Design the catch that keeps a breaker closed. It swings 8° backward to let go. Heights are in mm above its pivot axis, widths from the middle plane.

- Two frame plates, inner faces at ±15, 1.5 thick, each offer a round 3.7 hole at the pivot and a stop window 4.4 high, centred 9 above it.
- From the front, the sloping tip of a 2.5 thick cradle hooks 1.1 under an edge at height 11. It pushes up with as much as 85 N and backward with 49 N, and rubs at each trip.
- Two noses of a trip bar stand just behind, 4 wide, at ±10.8, with lower edges at 26.2. They hold the latch until they lift.
- Two coil springs, 3.0 inside, press on the back at (−9, 15.5) and (9, 2.5) with about 0.7 and 1.3 N.
- 50,000 a year.

A flat gate does this: the cradle's tip enters a slot from the front and catches under its lintel. The slot is 4.4 mm wide, so the tip has 0.95 mm on each side. A swing of 8° moves the lintel 11 × sin 8° = 1.5 mm, more than the 1.1 mm it must yield.

Two ears rise to 27 mm and overlap the noses by 0.8 mm. Being much farther from the pivot than the lintel, they pass on only (49 × 11 + 85 × 1) / 26.6 = 23 N, shared by both noses. The 85 N counts because it lifts the lintel's front edge, 1 mm ahead of the pivot axis.

The latch is blanked from 2 mm 16MnCr5 and case-hardened for the rubbing edge. Polishing in the barrel smooths it before blackening. Its pivots are plain tabs of the blank, 3 mm wide. They measure 3.6 mm across the corners and turn in the 3.7 mm holes. A second pair of tabs meets the stops. The springs sit on pegs, 2.5 mm in diameter, half-sheared from the sheet.

The part in CadQuery (millimetres):

```python
"""Latch. A gate over the cradle's tip, with two ears that bear on the trip bar's noses."""

import cadquery as cq

CRADLE_AT = cq.Vector(6.5, 59.5)
PLATE_T = 1.5
FRAME_IN = 15
LATCH_AT = cq.Vector(-32.5, 48.5)
ROCKER_T = 2
ROCKER_W = 29.6
TAB_W = 3
LATCH_STOP = 9
LATCH_EARS = 27
NOSE_Y = 10.8
LATCH_SPRING, ARMATURE_SPRING = (-9, 64), (9, 51)  # (across, height above the breaker's mounting face)
PEG_D = 2.5
PEG_H = 1.2


def mirrored(half):
    """The corners of a right half, followed by those of the left."""
    return half + [(-x, *rest) for x, *rest in reversed(half)]


def plate(corners, radius):
    """A rocker's plate through corners (x, y) or (x, y, radius of this corner)."""
    body = (
        cq.Workplane("XY", origin=(0, 0, -ROCKER_T / 2))
        .polyline([c[:2] for c in corners])
        .close()
        .extrude(ROCKER_T)
    )
    for x, y, *own in corners:
        corner = cq.selectors.NearestToPointSelector((x, y, 0))
        body = body.edges("|Z").edges(corner).fillet(own[0] if own else radius)
    return body


def tab(level):
    """Corners of a tab that runs in the frame plate."""
    side, end = ROCKER_W / 2, FRAME_IN + PLATE_T + 0.7
    return [
        (side, level - TAB_W / 2, 0.2),
        (end, level - TAB_W / 2, 0.5),
        (end, level + TAB_W / 2, 0.5),
        (side, level + TAB_W / 2, 0.2),
    ]


side, lintel = ROCKER_W / 2, CRADLE_AT.y - LATCH_AT.y
latch = plate(
    mirrored([
        (2.2, lintel, 0.8), (2.2, -4), (side, -4), *tab(0), *tab(LATCH_STOP), (side, 18),
        (NOSE_Y + 2.2, LATCH_EARS, 0.5), (NOSE_Y - 2.4, LATCH_EARS, 0.5), (4, lintel + 5),
    ]),
    1,
)

# The springs' pegs on one face, and the pits behind them
springs = [(y, z - LATCH_AT.y) for y, z in (LATCH_SPRING, ARMATURE_SPRING)]
pegs = (
    cq.Workplane("XY", origin=(0, 0, -ROCKER_T / 2))
    .pushPoints(springs)
    .circle(PEG_D / 2)
    .extrude(-PEG_H)
)
pits = (
    cq.Workplane("XY", origin=(0, 0, ROCKER_T / 2))
    .pushPoints(springs)
    .circle(PEG_D / 2)
    .extrude(-PEG_H)
)

result = latch.union(pegs).cut(pits)
```
